- Moving plate of a delta robot: six rods carry it, and it carries the tool's rotation drive. 120 a year; low mass matters.
- Datum: centre, z = 0 at the balls' height, x to the front.
- Ball studs, M8 x 14, in three pairs 120° apart: 70 from the centre, shoulders 33 to each side, pointing apart.
- Output nose from below: spigot 40, flange 74, four M3 on a 67 circle at 45°, sealed.
- Reducer on z = 0, centred by the nose: flange within 57 mm, four M3 on a 50 circle at 0°.
- Cap on top: 85 across, with a bay 26 wide round (-51, 0); three M3 on radius 47 at 0, 120 and 240°; sealed.
- Cable socket from below at (-51, 0): 16 mm barrel, four M3 on a 19.8 square. Cable clip: M5 at (-38, -57).
- Up to 750 N per rod; 200 N at the tool. Wiped damp.

Six M8 threads with up to 750 N on a ball call for 7075, and 120 a year for milling from plate.

The plate is 16 thick, which leaves 4 above and below each M8. Three lobes, 66 wide, give the studs their shoulders and end 8 beyond the stud line. Two notches of radius 55 take away what lies between the front lobe and the others, and a round tongue at the rear carries the cable socket. From above each lobe is pocketed 10 deep, which leaves 6 of floor.

In the middle a 60 mm well lets the reducer sit down on z = 0, and the 40 mm bore takes the nose from below. The well is loose on purpose, since the nose does the centring.

The cap stands in a recess 1.5 deep with an O-ring groove in its floor; a second groove underneath seals the nose. The nose's M3 lie outside that ring, so they are blind.

The part in CadQuery (millimetres):

```python
"""Platform."""

from math import cos, hypot, radians, sin, tan
import cadquery as cq

WRIST_R = 70
PITCH = {3: 0.5, 4: 0.7, 5: 0.8, 6: 1, 8: 1.25, 10: 1.5, 12: 1.75}
LEAD_IN = 0.5
ELBOW_W = 66
STUD_M = 8
STUD_THREAD_L = 14
PLATFORM_T, PLATFORM_BAR, PLATFORM_NOTCH_R, PLATFORM_EDGE = 16, 8, 55, 5
POCKET_RIM, POCKET_DEPTH, POCKET_CORNER = 6, 10, 3.2
CAP_D = 85
CAP_SINK = 1.5
CAP_PLAY = 0.5
CAP_SCREW_R = 47
CAP_EAR_D = 9
TONGUE_AT, TONGUE_R, TONGUE_BLEND = 51, 18, 9  # the rotation cable's socket hangs under a tongue at the rear
BAY_R = 13
BAY_BLEND = 6
FINE_CORD, FINE_GROOVE, FINE_DEPTH = 1.5, 2.1, 1.15  # the O-rings of cap and nose, and their grooves; the cable socket has its own in its flange
CAP_RING_IN = 1.75
NOSE_RING = (56, FINE_CORD)
WRIST_WELL_D = 60
WRIST_CIRCLE = 50
NOSE_SPIGOT = 40
NOSE_CIRCLE = 67
NOSE_THREAD_L = 7
HYBRID_HOLE = 16.25
HYBRID_PATTERN = 19.8
HYBRID_SCREW_L = 8
P_CLIP_HX = 13
P_CLIP_AT = 57
P_CLIP_THREAD_L = 11
ARMS = (0, 120, 240)


def polar(r, angle):
    return r * cos(radians(angle)), r * sin(radians(angle))


def bolt_circle(diameter, count, start=0):
    return [polar(diameter / 2, start + 360 * k / count) for k in range(count)]


def half_section(*points):
    """A closed outline of (radius, z) corners, for revolving about Z."""
    return cq.Workplane("XZ").polyline(points).close()


def square_pattern(side, x=0):
    return [(x + a * side / 2, b * side / 2) for a, b in ((1, 1), (-1, 1), (-1, -1), (1, -1))]


def turned(part, angle):
    return part.rotate((0, 0, 0), (0, 0, 1), angle)


def tapped(size, depth, up=False):
    """The room of a blind thread, with its tap drill three pitches deeper."""
    r, drill = (size - PITCH[size]) / 2, depth + 3 * PITCH[size]
    room = half_section(
        (0, 0), (size / 2, 0), (size / 2, -depth), (r, -depth), (r, -drill), (0, -drill - r * tan(radians(20)))
    ).revolve(360, (0, 0, 0), (0, 1, 0))
    return room.rotate((0, 0, 0), (1, 0, 0), 180) if up else room


WRIST_BOLTS = bolt_circle(WRIST_CIRCLE, 4)
NOSE_BOLTS = bolt_circle(NOSE_CIRCLE, 4, 45)
CAP_SCREWS = bolt_circle(2 * CAP_SCREW_R, 3)
TONGUE = (-TONGUE_AT, 0, 0)
TONGUE_SCREWS = square_pattern(HYBRID_PATTERN, -TONGUE_AT)
P_CLIP_SCREW = (P_CLIP_HX - TONGUE_AT, -P_CLIP_AT)


def platform_body():
    end = WRIST_R + PLATFORM_BAR
    arm = cq.Workplane("XY").box(end, ELBOW_W, PLATFORM_T, centered=(False, True, True))
    body = cq.Workplane("XY", origin=TONGUE).cylinder(PLATFORM_T, TONGUE_R)
    for angle in ARMS:
        body = body.union(turned(arm, angle))
    return (
        body.edges("|Z")
        .filter(lambda edge: edge.Center().x < 0 and abs(edge.Center().y) < TONGUE_R)
        .fillet(TONGUE_BLEND)
        .edges("|Z")
        .filter(lambda edge: edge.Center().x > 0 and hypot(edge.Center().x, edge.Center().y) < end)
        .fillet(PLATFORM_NOTCH_R)
    )


def cap_foot(inset, z, depth):
    """The cap's foot, round with a bay at the rear."""
    width = 2 * (BAY_R - inset)
    bay = cq.Workplane("XY", origin=(-TONGUE_AT / 2, 0, z)).slot2D(TONGUE_AT + width, width).extrude(-depth)
    return (
        cq.Workplane("XY", origin=(0, 0, z))
        .circle(CAP_D / 2 - inset)
        .extrude(-depth)
        .union(bay)
        .edges("|Z")
        .filter(lambda edge: -TONGUE_AT + 1 < edge.Center().x < 0)
        .fillet(BAY_BLEND + inset)
    )


def platform_pocket():
    length = WRIST_R - PLATFORM_BAR + 1
    return (
        cq.Sketch()
        .push([(length / 2, 0)])
        .rect(length, ELBOW_W - 2 * POCKET_RIM)
        .reset()
        .circle(CAP_D / 2 + 2.5, mode="s")
        .push([CAP_SCREWS[0]])
        .circle(CAP_EAR_D / 2 + 0.5, mode="s")
        .reset()
        .clean()
        .vertices()
        .filter(lambda corner: abs(corner.Center().y) > 1)
        .fillet(POCKET_CORNER)
        .reset()
    )


top, seat = PLATFORM_T / 2, PLATFORM_T / 2 - CAP_SINK
platform = (
    platform_body()
    .edges()
    .filter(lambda edge: edge.geomType() == "LINE" and abs(edge.Length() - ELBOW_W) < 0.01)
    .fillet(PLATFORM_EDGE)
)

pocket = cq.Workplane("XY", origin=(0, 0, top)).placeSketch(platform_pocket()).extrude(-POCKET_DEPTH)
for angle in ARMS:
    platform = platform.cut(turned(pocket, angle))

platform = platform.cut(cap_foot(-CAP_PLAY / 2, top, CAP_SINK))
cap_groove = cap_foot(CAP_RING_IN - FINE_GROOVE / 2, seat, FINE_DEPTH).cut(
    cap_foot(CAP_RING_IN + FINE_GROOVE / 2, seat, FINE_DEPTH)
)
platform = platform.cut(cap_groove)

pilot, well, hole = NOSE_SPIGOT / 2, WRIST_WELL_D / 2, HYBRID_HOLE / 2
platform = platform.cut(
    half_section(
        (0, -top), (pilot + LEAD_IN, -top), (pilot, LEAD_IN - top), (pilot, -LEAD_IN),
        (pilot + LEAD_IN, 0), (well, 0), (well, seat), (0, seat),
    ).revolve(360, (0, 0, 0), (0, 1, 0))
)
nose_groove = (
    cq.Workplane("XY", origin=(0, 0, -top))
    .circle((sum(NOSE_RING) + FINE_GROOVE) / 2)
    .circle((sum(NOSE_RING) - FINE_GROOVE) / 2)
    .extrude(FINE_DEPTH)
)
platform = platform.cut(nose_groove)

# the socket's hole, which passes the servo's plugs
socket_hole = half_section(
    (0, -top), (hole + LEAD_IN, -top), (hole, LEAD_IN - top),
    (hole, seat - LEAD_IN), (hole + LEAD_IN, seat), (0, seat),
).revolve(360, (0, 0, 0), (0, 1, 0))
platform = platform.cut(socket_hole.translate(TONGUE))

for x, y in TONGUE_SCREWS:
    platform = platform.cut(tapped(3, HYBRID_SCREW_L, up=True).translate((x, y, -top)))
platform = platform.cut(tapped(5, P_CLIP_THREAD_L, up=True).translate((*P_CLIP_SCREW, -top)))
platform = platform.cut(
    cq.Workplane("XY", origin=(0, 0, -top)).pushPoints(WRIST_BOLTS).circle(1.5).extrude(PLATFORM_T)
)
for x, y in NOSE_BOLTS:  # blind, since they lie outside the O-ring
    platform = platform.cut(tapped(3, NOSE_THREAD_L, up=True).translate((x, y, -top)))
for x, y in CAP_SCREWS:
    platform = platform.cut(tapped(3, 8).translate((x, y, top)))

for side in (1, -1):
    stud = (
        tapped(STUD_M, STUD_THREAD_L + 2)
        .rotate((0, 0, 0), (1, 0, 0), -90 * side)
        .translate((WRIST_R, side * ELBOW_W / 2, 0))
    )
    for angle in ARMS:
        platform = platform.cut(turned(stud, angle))

result = platform
```
